- Wheel centre for a classroom robot car; pupils push it on and pull it off by hand, and 40 N is allowed.
- Datum: middle of the tyre on the axle, z outward.
- Shaft: steel, 3 mm, 2.5 over its flat. The flat runs from z −3.2 to the shaft's end at 4.8.
- A fixed gearbox cover reaches out to z −3.4, within 9.8 mm of the axle. The hub must turn round it without touching.
- Rubber tyre: a centre rib 1.2 wide, 35 in bore; beads of 25.9 bore at z −5.3 to −4.1 and 27.4 at 4.1 to 5.3. Three keys a side, 120° apart, 4 wide, reach in to radius 15 from z ±2.5 outward; the two sides are 15° out of step.
- Motor stall torque 0.07 N m.
- Provide twelve marks a turn for a later optical counter.
- 20,000 a year.

I mould it in ABS, parted at a 35 mm flange on which the tyre's rib stands. Twelve lugs on each side, staggered by 15°, draft away from the flange and leave gaps for the tyre's keys. The rims are about 0.5 mm larger than the beads, so these grip.

The inside is hollow, 21.6 mm at the mouth, and clears the cover. A 7.4 mm sleeve in the middle carries the D bore. At stall the flat sees 0.07 N m at about 0.75 mm, or 93 N: a mean 12 MPa over 7 mm of length.

Two ribs guide the shaft with 0.02 mm play, then rise to 0.07 mm of grip for the last millimetre (about 35 N by hand, to be tested). A slit lets the bore spring. The shaft's end meets a shoulder, which stops the sleeve at least 0.6 mm short of the cover.

Twelve gaps in the inner rim make the counter's teeth. Flutes thin the rim under the outer lugs.

CAD program (CadQuery, mm):

```python
"""Hub."""

from math import radians, tan
import cadquery as cq

SIDES = (-1, 1)  # the flange's inner and outer side
DRAFT = 1
RIB_DRAFT = 0.6
TRACK = 104.4
MOTOR_X = 47  # the gearbox's front face
SHAFT_D = 3
SHAFT_FLAT = 2.5
SHAFT_L = 10
HUB_D, HUB_W, RIM_D, RIM_BORE, LUG_BAND, HUB_FACE, FACE_D = 35, 14, 26.5, 21.6, 8.2, 6.3, 28
HUB_TEETH, TOOTH_GAP, LUG_W, FLANGE_T, LUG_DROP, FLUTE_D = 12, 3, 3.6, 1.2, 1, 2.8
DISH_D, DISH_DEPTH, WEB_T, BOSS_D, BOSS_RISE, END_HOLE = 23.5, 0.9, 1.8, 6.5, 0.5, 1.8
SLEEVE_D, SLEEVE_FROM = 7.4, -2.8  # round the shaft
SLIT_W, SLIT_R = 1, 7.5
HUB_BORE, CRUSH_RIB_D, CRUSH = 3.2, 0.8, 0.07  # two ribs press the shaft onto the bore's flat: about 35 N on or off
RIB_PLAY, RIB_ENTRY, RIB_GRIP = 0.02, 1.5, 1  # the ribs guide the shaft from the mouth, and rise to grip it only toward its end
SHAFT_END = MOTOR_X + SHAFT_L - TRACK / 2


def slope(degrees):
    return tan(radians(degrees))


def tyre_seat():
    """The hub's outside: a rim, a thin flange and two staggered rows of lugs, drafted away from the flange."""
    r, half = RIM_D / 2, FLANGE_T / 2
    back = HUB_FACE - HUB_W
    seat = (
        cq.Workplane("XZ")
        .polyline([(0, back), (r + (back + half) * slope(DRAFT), back), (r, -half), (HUB_D / 2, -half), (HUB_D / 2, half), (FACE_D / 2, half),
                   (FACE_D / 2 - (HUB_FACE - half) * slope(DRAFT), HUB_FACE), (0, HUB_FACE)])
        .close()
        .revolve(360, (0, 0), (0, 1))
    )
    for s in SIDES:
        root = cq.Sketch().rect(LUG_W, 6).vertices().fillet(1)
        tip = cq.Sketch().rect(LUG_W - 0.3, 6 - LUG_DROP).vertices().fillet(1)
        lug = (
            cq.Workplane("XY")
            .placeSketch(
                root.moved(cq.Location(cq.Vector(0, HUB_D / 2 - 3.2, s * half))),
                tip.moved(cq.Location(cq.Vector(0, HUB_D / 2 - 3.2 - LUG_DROP / 2, s * LUG_BAND / 2))),
            )
            .loft()
            .val()
        )
        lugs = (
            cq.Workplane("XY")
            .polarArray(0, (s > 0) * 180 / HUB_TEETH, 360, HUB_TEETH)
            .eachpoint(lambda loc: lug.moved(loc))
        )
        seat = seat.union(lugs)
    return seat


back, floor = HUB_FACE - HUB_W, HUB_FACE - DISH_DEPTH
web = floor - WEB_T

guide, grip, tight = CRUSH_RIB_D / 2 - CRUSH - RIB_PLAY, CRUSH_RIB_D / 2, SHAFT_END - RIB_GRIP
rib = (
    cq.Workplane("XZ")
    .polyline([(0, SLEEVE_FROM), (guide, SLEEVE_FROM), (guide, tight - RIB_ENTRY), (grip, tight), (grip, SHAFT_END), (0, SHAFT_END)])
    .close()
    .revolve(360, (0, 0), (0, 1))
    .val()
)

hub = tyre_seat().edges(">Z").fillet(0.6)

# the room round the gearbox
hollow = (
    cq.Sketch()
    .polygon([(SLEEVE_D / 2 - 0.15, SLEEVE_FROM), (SLEEVE_D / 2, web), (RIM_BORE / 2 - (web - back) * slope(DRAFT), web),
              (RIM_BORE / 2, back), (0, back), (0, SLEEVE_FROM), (SLEEVE_D / 2 - 0.15, SLEEVE_FROM)])
    .vertices(">Y")
    .fillet(0.6)
)
hub = hub.cut(cq.Workplane("XZ").placeSketch(hollow).revolve(360, (0, 0), (0, 1)))

dish = (
    cq.Sketch()
    .polygon([(0, floor + BOSS_RISE), (BOSS_D / 2 - 0.3, floor + BOSS_RISE), (BOSS_D / 2 + 0.2, floor), (DISH_D / 2 - 0.6, floor),
              (DISH_D / 2 + 0.4, HUB_FACE), (0, HUB_FACE), (0, floor + BOSS_RISE)])
    .vertices("<Y")
    .fillet(0.8)
)
hub = hub.cut(cq.Workplane("XZ").placeSketch(dish).revolve(360, (0, 0), (0, 1)))

# twelve teeth for an optical encoder
gaps = (
    cq.Workplane("XY", origin=(0, 0, -LUG_BAND / 2))
    .polarArray((RIM_BORE + RIM_D) / 4, 180 / HUB_TEETH, 360, HUB_TEETH)
    .rect(5, TOOTH_GAP)
    .extrude(back + LUG_BAND / 2, taper=-DRAFT)
)
hub = hub.cut(gaps)

# flutes thin the rim under the outer lugs
flute = cq.Solid.makeCone(FLUTE_D / 2, FLUTE_D / 2 - 0.15, web - 0.7 + LUG_BAND / 2, pnt=cq.Vector(0, 0, -LUG_BAND / 2))
flutes = (
    cq.Workplane("XY")
    .polarArray(RIM_BORE / 2 - 0.2, 180 / HUB_TEETH, 360, HUB_TEETH)
    .eachpoint(lambda loc: flute.moved(loc))
)
hub = hub.cut(flutes)

# N20 D shaft; its end stops the wheel clear of the cover
bore = (
    cq.Sketch()
    .circle(HUB_BORE / 2)
    .push([(0, SHAFT_D / 2 - SHAFT_FLAT - 0.5)])
    .rect(HUB_BORE, 1, mode="s")
)
hub = hub.cut(cq.Workplane("XY", origin=(0, 0, SLEEVE_FROM)).placeSketch(bore).extrude(SHAFT_END - SLEEVE_FROM))

ribs = (
    cq.Workplane("XY")
    .polarArray((SHAFT_D + CRUSH_RIB_D) / 2 - CRUSH, 35, 110, 2)
    .eachpoint(lambda loc: rib.moved(loc))
)
hub = hub.union(ribs)

hub = hub.cut(cq.Workplane("XY", origin=(0, 0, SLEEVE_FROM)).circle(END_HOLE / 2).extrude(HUB_W))
hub = hub.cut(cq.Workplane(obj=cq.Solid.makeCone(SHAFT_D / 2 + 0.4, 0.8, 1, pnt=cq.Vector(0, 0, SLEEVE_FROM))))

# the slit lets the bore spring
slit = (
    cq.Workplane("XY", origin=(0, 0, HUB_FACE))
    .center(0, SLIT_R / 2)
    .slot2D(SLIT_R, SLIT_W, 90)
    .extrude(SLEEVE_FROM - HUB_FACE, taper=-RIB_DRAFT)
)
hub = hub.cut(slit)

result = hub
```
